Design the sliding shaft of a vacuum nozzle. It carries the suction tip, gives way as the tip lands and brings air through its middle. We need 3,000 a year.

All positions are from the nozzle's rear face, with the shaft at rest:
- Guide bore 2.38 mm H7, mouth at 13.7. Wanted play 0.015; the fit is also the air seal, with a little oil renewed weekly.
- Return spring, 2.2 outside and 1.8 inside, presses at 8.0 with up to 1.05 N.
- Tip: 1.57 mm shank, 1.7 long, with a 0.1 root fillet; its foot rests at 14.6. Its inlet is 1.0 wide.
- Fixed key across one side: 10.72 to 11.50, straight edge 0.7 from the axis. It must limit travel to 0.8 inward and twist to ±1°.
- In a crash, 5 N enters at the front and 4 N reaches the key.
- A 0.2 mm cleaning wire must pass.
- Mass at most 0.25 g.

The outside is both bearing and seal, so it has to be hard and exactly sized. The part is turned from 420 stainless, hardened, then ground to 2.365 mm. Grinding in size classes lets each shaft be paired with its guide.

It is 6.6 mm long, from the spring to the tip's foot. One ground flat does the keying and the stopping. It is 1.58 mm long, the key's 0.78 plus 0.8 of travel, and lies 0.6975 mm from the axis. At most 0.01 mm is left over the key, which allows 0.6° of twist each way.

The air bore is 0.8 mm, which keeps 0.3 mm of steel under the flat. A 60° funnel opens it to the spring's 1.8 mm bore, so a wire finds its way in.

At the front, a 1.6 mm cup takes the shank with room for a film of glue. Its chamfer clears the shank's fillet. A shallow groove near the rear holds oil. The mass is about 0.16 g.

The model, in CadQuery:

```python
"""Slider, built along z from its own rear end toward the tip. At rest, z = 0 lies 8.0 from the nozzle's rear face. The key is on the -X side."""

from math import radians, tan
import cadquery as cq

head_length = 4.3
neck_length = 3.5
flange_thickness = 1.5
cone_length = 0.8
barrel_length = 3.6
lead_length = 0.3  # lead-in at the slider's rear end
lead_wide = 0.1
passage_d = 1.8  # as wide as the spring's bore, so that no ledge stops a cleaning wire
spring_seat_z = 4.6
guide_d = 2.38
slide_play = 0.015  # sliders are ground in size classes and paired with their bodies
shaft_showing = 0.9
shaft_break = 0.03
air_bore_d = 0.8
funnel_angle = 60  # leads a cleaning wire from the spring's bore into the air bore
groove_z = 1.2  # catches the VG32 oil that the vacuum draws along the guide, and spreads it again at each stroke; oiled weekly
groove_wide = 0.5
groove_depth = 0.1
cup_d = 1.6  # takes the tip's shank
cup_depth = 1.8
cup_chamfer = 0.1
drill_point = 118
stroke = 0.8
slot_wide = 0.8
slot_land = 0.6  # from the barrel's rear end to the slot that holds the key
slot_floor = 0.7  # from the axis
key_slip = 0.02  # play in the slot's width
key_play = 0.01  # over the flat, with the shaft on the far side of its guide: the tip can turn 0.6 degrees each way
spring_fitted = 3.4
flange_z = head_length + neck_length
cone_z = flange_z + flange_thickness
collar_z = cone_z + cone_length
mouth_z = collar_z + barrel_length
slot_z = collar_z + slot_land
key_z = slot_z + key_slip  # the spring holds the key against the slot's front wall
slider_z = spring_seat_z + spring_fitted
key_thick = slot_wide - key_slip
shaft_d = guide_d - slide_play
slider_length = mouth_z + shaft_showing - slider_z
flat_x = slot_floor + slide_play / 2 - key_play
flat_z = key_z - slider_z
flat_length = key_thick + stroke


def cone(d, angle=drill_point):
    """The length of a tool's point over this much diameter."""
    return d / 2 / tan(radians(angle / 2))


# Ground shaft with its lead-in and oil groove
r = shaft_d / 2
slider = (
    cq.Workplane("XZ")
    .polyline([
        (0, 0), (r - lead_wide, 0), (r, lead_length),
        (r, groove_z), (r - groove_depth, groove_z),
        (r - groove_depth, groove_z + groove_wide), (r, groove_z + groove_wide),
        (r, slider_length - shaft_break), (r - shaft_break, slider_length), (0, slider_length),
    ])
    .close()
    .revolve(360, (0, 0), (0, 1))
)

# Funnel, air bore and the cup for the tip
cup_z = slider_length - cup_depth
bore = (
    cq.Workplane("XZ")
    .polyline([
        (0, 0), (passage_d / 2, 0), (air_bore_d / 2, cone(passage_d - air_bore_d, funnel_angle)),
        (air_bore_d / 2, cup_z - cone(cup_d - air_bore_d)), (cup_d / 2, cup_z),
        (cup_d / 2, slider_length - cup_chamfer), (cup_d / 2 + cup_chamfer, slider_length), (0, slider_length),
    ])
    .close()
    .revolve(360, (0, 0), (0, 1))
)
slider = slider.cut(bore)

# Flat for the key, 0.3 clear of the air bore
flat = (
    cq.Workplane("XY", origin=(-flat_x - r / 2, 0, flat_z))
    .rect(r, shaft_d)
    .extrude(flat_length)
)
slider = slider.cut(flat)

result = slider
```
